A wound transformer coil at 240 V needs a shield between its outer turns and the iron core. Datum: centre of the coil former's underside, z up.

The former's flanges are 25 mm (x) × 17.8 mm (y), with 2.3 mm corners, and its top is at z 16.0. The turns stay within the flanges. The core's outer legs stand at y ±10 along the middle 15 mm of the length. The core's top bar crosses at z 17.0, and it must come down fully, as any gap there spoils the transformer. The core's tongue, 15 × 8 mm, enters from above through the former's bore.

The part goes on from above, after winding and before the core, and is then held by varnish. It carries no load, but must not feed a flame. Four terminal pins leave the coil downwards. Make it for 20,000 transformers a year.

Between flange and leg there is only 1.1 mm on each side, so this is a thin moulded cap in PA6 V0, with an even 0.7 mm wall.

It is open below, which lets it drop over the coil and leaves the pins free. Inside it measures 25.2 × 18.0 mm at the crown, 0.1 mm clear of the flanges all round. Both faces have 0.5° of draft. The outside grows from 19.4 mm at the crown to about 19.7 mm at the rim, still 0.15 mm clear of each leg.

The crown rests on the former at z 16.0 and ends at 16.7. The 0.3 mm left over lets the core close without a gap. A 15.3 × 8.3 mm window passes the tongue with 0.3 mm of play. The sides run the coil's full height, so no turns face the legs.

CAD program (CadQuery, mm):

```python
"""Coil cover."""

import cadquery as cq

CORE_H = 25
STACK = 15
TONGUE, YOKE = 8, 4
COVER_L, COVER_W, COVER_R, COVER_T, COIL_DRAFT = 26.6, 19.4, 3, 0.7, 0.5
BORE_PLAY = 0.3
BOBBIN_H = CORE_H - 2 * YOKE - COVER_T - BORE_PLAY  # the play lets the core close without a gap


def rounded_rect(length, width, radius):
    return cq.Sketch().rect(length, width).vertices().fillet(radius)


def cover_room():
    return (
        cq.Workplane("XY")
        .workplane(offset=BOBBIN_H)
        .placeSketch(rounded_rect(COVER_L - 2 * COVER_T, COVER_W - 2 * COVER_T, COVER_R - COVER_T))
        .extrude(-BOBBIN_H, taper=-COIL_DRAFT)
        .edges(">Z")
        .fillet(0.2)
    )


cover = (
    cq.Workplane("XY")
    .workplane(offset=BOBBIN_H + COVER_T)
    .placeSketch(rounded_rect(COVER_L, COVER_W, COVER_R))
    .extrude(-BOBBIN_H - COVER_T, taper=-COIL_DRAFT)
    .edges(">Z")
    .fillet(0.4)
    .cut(cover_room())
    .cut(
        cq.Workplane("XY").box(
            STACK + BORE_PLAY, TONGUE + BORE_PLAY, CORE_H, centered=(True, True, False)
        )
    )
)

result = cover
```
